A limit switch in a fire monitor's drive is worked by a small magnet that circles with a spindle. This part carries the magnet. A fitter must be able to turn it to any angle on its boss, fix it there, and shift it later by a degree or less.

The boss is aluminium, 37.91 mm across and 8 mm high, over a ledge 42 mm across. Take the boss's top as datum. A magnet of 4 × 3 mm must lie flush with it, 25 mm from the axis. The circuit board is 3.5 mm above. Four pillars stand around on an 80 mm circle, 90° apart. At the moment of setting, the magnet is nearly in line with one, and the fitter's tool can only come in from the side. Dry, under a cover, less than one turn of travel. 600 a year.

Aluminium doesn't draw the magnet's field away from the switch, and 6061-T6 holds a small thread. The ring is turned and bored from hollow bar.

It is as high as the boss, 8 mm, and bored to 38 mm, so it turns freely with 0.09 mm of play. At 58 mm outside, the magnet's pocket at 25 mm radius has about 2 mm of metal on its outer side, and the pillars stay well clear. The pocket is 4.1 mm wide and 3 deep, for glue and a flush magnet.

One radial M4 clamp screw fixes the ring. The 10 mm wall gives it a long thread, at half height. I put it 45° round from the magnet: with the magnet near a pillar, the screw then looks out between two of them, where a straight driver gets in. The screw should have a soft tip, as a dent in the boss would pull the next fine setting back into the old one.

The model, in build123d:

```python
"""Magnet ring, round z. The boss's top, from which the brief measures, lies at z = 113.5."""

import math
from build123d import *

BASE_FLOOR = 82
STANDOFF_L = 35
BOARD_Z = BASE_FLOOR + STANDOFF_L
DISC_D = 38
DISC_T = 8
DISC_TOP = BOARD_Z - 3.5
MAGNET_RING_D, TRIM_ANGLE = 58, 45  # from magnet to clamp screw, which so looks out between two standoffs when it is set
MAGNET_D, MAGNET_T, HALL_R = 4, 3, (15, 25)
BELOW = (Align.CENTER, Align.CENTER, Align.MAX)


def polar(radius, angle):
    return radius * math.cos(math.radians(angle)), radius * math.sin(math.radians(angle))


def segments(corners):
    """The lines and arcs (start, end, centre or None) round corners (r, z) or (r, z, "C1" for a chamfer, "R3" for a radius)."""
    spots, cuts = [Vector(*c[:2]) for c in corners], []
    for k, corner in enumerate(corners):
        here = spots[k]
        if len(corner) == 2:
            cuts.append((here, here, None))
            continue
        back, on = (spots[k - 1] - here).normalized(), (spots[(k + 1) % len(spots)] - here).normalized()
        size, half, arc = float(corner[2][1:]), math.acos(back.dot(on)) / 2, corner[2][0] == "R"
        leg = size / math.tan(half) if arc else size
        cuts.append((here + back * leg, here + on * leg, here + (back + on).normalized() * (size / math.sin(half)) if arc else None))
    path = [part for cut, after in zip(cuts, cuts[1:] + cuts[:1]) for part in (cut, (cut[1], after[0], None))]
    return [part for part in path if (part[0] - part[1]).length > 1e-6]


def section(corners, plane=Plane.XZ):
    with BuildSketch(plane) as sketch:
        with BuildLine():
            for start, end, centre in segments(corners):
                if centre is None:
                    Line(start, end)
                else:
                    ThreePointArc(start, centre + ((start + end) / 2 - centre).normalized() * (start - centre).length, end)
        make_face()
    return sketch.sketch


def face_at(origin, normal, x_dir=None):
    return Location(Plane(origin, x_dir=x_dir, z_dir=normal))


def radial(radius, angle, z):
    """A place on a round face, looking outward."""
    return face_at((*polar(radius, angle), z), (*polar(1, angle), 0), (0, 0, 1))


def drilled(diameter, depth):
    Cylinder(diameter / 2, depth, align=BELOW, mode=Mode.SUBTRACT)


LEDGE_TOP = DISC_TOP - DISC_T
MAGNET_RING = [(DISC_D / 2, LEDGE_TOP, "C0.5"), (MAGNET_RING_D / 2, LEDGE_TOP, "C0.5"), (MAGNET_RING_D / 2, DISC_TOP, "C0.5"), (DISC_D / 2, DISC_TOP, "C0.5")]
RING_CLAMP = radial(MAGNET_RING_D / 2, TRIM_ANGLE, DISC_TOP - DISC_T / 2), (MAGNET_RING_D - DISC_D) / 2
corners = MAGNET_RING
track_r = HALL_R[1]
clamp = RING_CLAMP

with BuildPart() as carrier:
    revolve(section(corners), Axis.Z)
    with Locations((track_r, 0, DISC_TOP)):
        drilled(MAGNET_D + 0.1, MAGNET_T)
    with Locations(clamp[0]):
        drilled(4, clamp[1] + 2)

result = carrier.part
```
